Two films of an aircraft's elastic wing meet along each hind limb. This part gives them a firm line above and below. Sizes in mm, r from the limb's pivot.

- Spar: 4 square, runs along the limb's axis to r 326 and takes the bending, up to 2.7 N at the tip.
- The spar's holder ends at r 17.3.
- The wing's section just ahead is 39 deep at its root and 25 at its tip; from there the wing thins toward its trailing edge.
- The films cross the upper and lower edges from both sides and are glued there, one lapped over the other. At the tip they pass round the limb's end. They are only 0.03 thick, so no sharp corner may lie under them except along the line where they meet.
- Both limbs sweep back by the same angle. A single spare should fit left or right.
- Quantity: eight a year. Low mass counts, since the part sits far from its pivot.

A deep, narrow beam would hold the films apart, but the spar already does the bending. So most of the depth can be air: a tapered lattice of powder-printed PA12, 6 mm thick, from r 42 to 326.

It is 36 mm deep at the root, close to the section ahead, and 7.6 mm at the tip, where 1.65 mm of nylon remains above and below the spar's hole, measured at the ridge. Each edge rises 0.6 mm to a ridge in the middle, which gives the films their meeting line. The outline is the same from front and back, so one shape serves both sides.

Left plain, the section would put other sharp corners under the films: the two long ones beside each ridge, about 101°, and those round both end faces, about 90°. All of these are rounded to 0.5 mm, some 17 times the film's thickness; only the ridges stay sharp.

Inside, a web of 0.8 mm closes one face and the other stays open, so no powder is trapped. Eight slanting ribs, 0.8 to 1.1 mm thick, tie the edges together. The spar's 4.3 mm square hole passes through all of them, and they carry the films' pull into it along the limb.

CAD program (build123d, mm):

```python
"""Hindlimb. A tapered lattice on one thin web; the skin meets on the ridge of each chord."""

from build123d import *

SPAR = 4
SOCKET = 0.3
LEAD_IN = 0.3
HIND_ROOT, HIND_TIP, HIND_ROOT_DEPTH, HIND_TIP_DEPTH, HIND_THICK = 42, 326, 36, 7.6, 6
HIND_WALL, HIND_RIDGE, HIND_ROUND = 0.8, 0.6, 0.5
HIND_NODES = (42, 68, 100, 124, 154, 181, 215, 240, 266)


def between(a, b, f):
    return a + (b - a) * f


CUT = Mode.SUBTRACT


def socket(mouth, length, width, sides=4, lead=LEAD_IN, through=False):
    """A square, hexagonal or round (no sides) socket with its lead-in, to cut; it runs along the mouth's +Z."""
    with BuildSketch() as bore:
        if sides:
            RegularPolygon(width / 2, sides, major_radius=False, rotation=45 * (sides == 4))
        else:
            Circle(width / 2)
    with BuildPart() as p:
        extrude(bore.sketch, length)
        extrude(Pos(0, 0, lead) * bore.sketch, -lead, taper=-45)
        if through:
            extrude(Pos(0, 0, length - lead) * bore.sketch, lead, taper=-45)
    return mouth * p.part


def hind_half(r):
    """Half the hindlimb's depth, over its ridges."""
    return between(HIND_ROOT_DEPTH, HIND_TIP_DEPTH, (r - HIND_ROOT) / (HIND_TIP - HIND_ROOT)) / 2


w, chord = HIND_THICK / 2, HIND_RIDGE + HIND_WALL
nodes = [(r, (hind_half(r) - chord) * (-1) ** k) for k, r in enumerate(HIND_NODES)]
with BuildPart() as p:
    with Locations(((HIND_ROOT + HIND_TIP) / 2, 0, 0)):
        Box(HIND_TIP - HIND_ROOT, HIND_THICK, 2 * HIND_ROOT_DEPTH)
    slope = (hind_half(HIND_ROOT) - hind_half(HIND_TIP)) / (HIND_TIP - HIND_ROOT)
    for up in (1, -1):  # two true planes meet in each ridge, so that the edges round cleanly
        for side in (1, -1):
            split(bisect_by=Plane((HIND_ROOT, 0, up * hind_half(HIND_ROOT)), z_dir=(slope, side * HIND_RIDGE / w, up)), keep=Keep.BOTTOM)
    fillet([edge for edge in p.edges() if abs(edge.center().Y) > 0.1], HIND_ROUND)  # all but the ridges, to spare the films
    with BuildSketch(Plane.XZ.offset(HIND_WALL - w)):
        a, b = HIND_ROOT + 1.2, HIND_TIP - 12
        Polygon((a, chord - hind_half(a)), (b, chord - hind_half(b)), (b, hind_half(b) - chord), (a, hind_half(a) - chord), align=None)
        Polygon(*[(r, z - 0.6) for r, z in nodes], *[(r, z + 0.6) for r, z in nodes[::-1]], align=None, mode=CUT)
    extrude(amount=HIND_THICK, mode=CUT)
    add(socket(Plane.YZ.offset(HIND_ROOT), HIND_TIP - HIND_ROOT, SPAR + SOCKET), mode=CUT)

result = p.part
```
